- Gives a bought return filter a firm seat on the thin top of a hydraulic oil tank.
- Tank top: 4 mm steel sheet with a 90 mm hole. The hole's centre is the datum.
- Filter: an 88 mm bowl hangs through the hole. Its flange is 136 mm across and 10 mm thick, with its own seal underneath.
- The filter is held by two M8 x 20 screws, 57.5 mm either side of the centre.
- Hot oil returns at low pressure. Dust must stay out and oil must not weep past the screws.
- The filter comes out at every service.
- 20 needed a year.

A 4 mm tank top is too thin for M8 threads that are undone at every service, and it would pull out of flat under the seal. A ring of 12 mm S235 plate, welded on top, gives both thread and stiffness. The M8 x 20 screws pass the 10 mm flange and find 10 mm of thread.

The bore is 90 mm, the same as the tank's hole, so the bowl drops through both. The threaded holes lie outside that hole with the tank sheet beneath them. The sheet alone does not shut them off: oil could creep between ring and sheet and up the threads, outside the filter's seal. So the ring is welded all round at its bore as well as at its outside, and the bore's seam is ground flush, as the bowl has only 1 mm of room all round. Between bore and thread 8.5 mm of flat face is left for the seal. The outside is 140 mm, which leaves a 2 mm margin round the filter's flange.

It is a flat profile, so it is laser-cut and tapped.

CAD program (CadQuery, mm):

```python
"""Return ring."""

import cadquery as cq

RETURN_BORE = 90
RETURN_RING = (140, 12)
RETURN_HOLES = [(0, -57.5), (0, 57.5)]


def make_return_ring():
    return (
        cq.Workplane("XY")
        .circle(RETURN_RING[0] / 2)
        .circle(RETURN_BORE / 2)
        .pushPoints(RETURN_HOLES)
        .circle(8 / 2)
        .extrude(RETURN_RING[1])
    )


result = make_return_ring()
```
